This plate closes the right end of a small crane bridge and carries its wheels. y runs back from the hoist cord, z up from the centreline of the bridge rods, and x outward from the plate's inner face.

- Two 6 mm rods butt against the inner face at y −14 and 45, z 0, with M4 studs going through.
- A 6 mm drive shaft passes at y −38, z 38, in a flanged bush of 8 mm outside diameter.
- An idle wheel's axle, with an M4 stud, sits at y 54, z 38.
- The wheels run on a 6 mm rail at x 9, z 26.

The bridge must not jump off the rail when the machine is knocked. The plate's ends are the travel stops, at y −56 and 68. The trolley stops against its inner face. The whole loaded bridge weighs about 2.2 kg and moves at 140 mm/s. 1,200 a year.

Rods, shaft and axle have to stay parallel, so all their holes go into one flat face, cut in one laser setting. The sheet is 2 mm DC01, zinc plated. The bush's 8 mm hole is reamed for a press fit; the stud holes are 4.1 mm.

The plate is 124 mm long, so its ends meet the stops directly. A 12 mm foot is folded outward at z −14 and stiffens the lower edge. Folding it outward leaves the inner face clear for the trolley.

Against jumping, two 4.2 mm holes at y −10 and 28, z 20.1, take pressed-in posts that reach under the rail. The rail's underside is at z 23 and the posts' tops at 22.2, so the bridge can lift only 0.8 mm. The top edge is at z 54, which leaves 12 mm of metal above the bush.

The model, in CadQuery:

```python
"""Right end plate."""

import cadquery as cq

PLATE_T = 2.0  # end plates and trolley frame
STANDOFF_D = 4.2
ROD_D, ROD_YS, RAIL_Z = 6, (-14, 45), 26
WHEEL_ROOT = 18
AXLE_Z = (WHEEL_ROOT + ROD_D) / 2
PLATE_YS = (-56, 68)
PLATE_FOOT = -14
PLATE_TOPS = (78, 54)
SHAFT_Y, STUB_Y, KEEPER_YS, BUSH_D = -38, 54, (-10, 28), 8
LIFT_GAP = 0.8
KEEPER_Z = RAIL_Z - ROD_D / 2 - LIFT_GAP - STANDOFF_D / 2

BRIDGE_AXLE_Z = RAIL_Z + AXLE_Z
PLATE_FLANGE = 12

top = PLATE_TOPS[1]
bend = 2 * PLATE_T  # outside radius of the bend

# The inner face lies on x = 0, and the foot is folded outward.
plate = (
    cq.Workplane("XZ", origin=(0, PLATE_YS[1], 0))
    .moveTo(0, top)
    .lineTo(0, PLATE_FOOT + bend)
    .tangentArcPoint((bend, PLATE_FOOT), relative=False)
    .lineTo(PLATE_FLANGE, PLATE_FOOT)
    .lineTo(PLATE_FLANGE, PLATE_FOOT + PLATE_T)
    .lineTo(bend, PLATE_FOOT + PLATE_T)
    .tangentArcPoint((PLATE_T, PLATE_FOOT + bend), relative=False)
    .lineTo(PLATE_T, top)
    .close()
    .extrude(PLATE_YS[1] - PLATE_YS[0])
)

result = (
    plate.copyWorkplane(cq.Workplane("YZ"))
    .pushPoints([*[(y, 0) for y in ROD_YS], (STUB_Y, BRIDGE_AXLE_Z)])
    .circle(4.1 / 2)
    .cutBlind(PLATE_T)
    .copyWorkplane(cq.Workplane("YZ"))
    .pushPoints([(y, KEEPER_Z) for y in KEEPER_YS])
    .circle(STANDOFF_D / 2)
    .cutBlind(PLATE_T)
    .copyWorkplane(cq.Workplane("YZ"))
    .pushPoints([(SHAFT_Y, BRIDGE_AXLE_Z)])
    .circle(BUSH_D / 2)
    .cutBlind(PLATE_T)
)
```
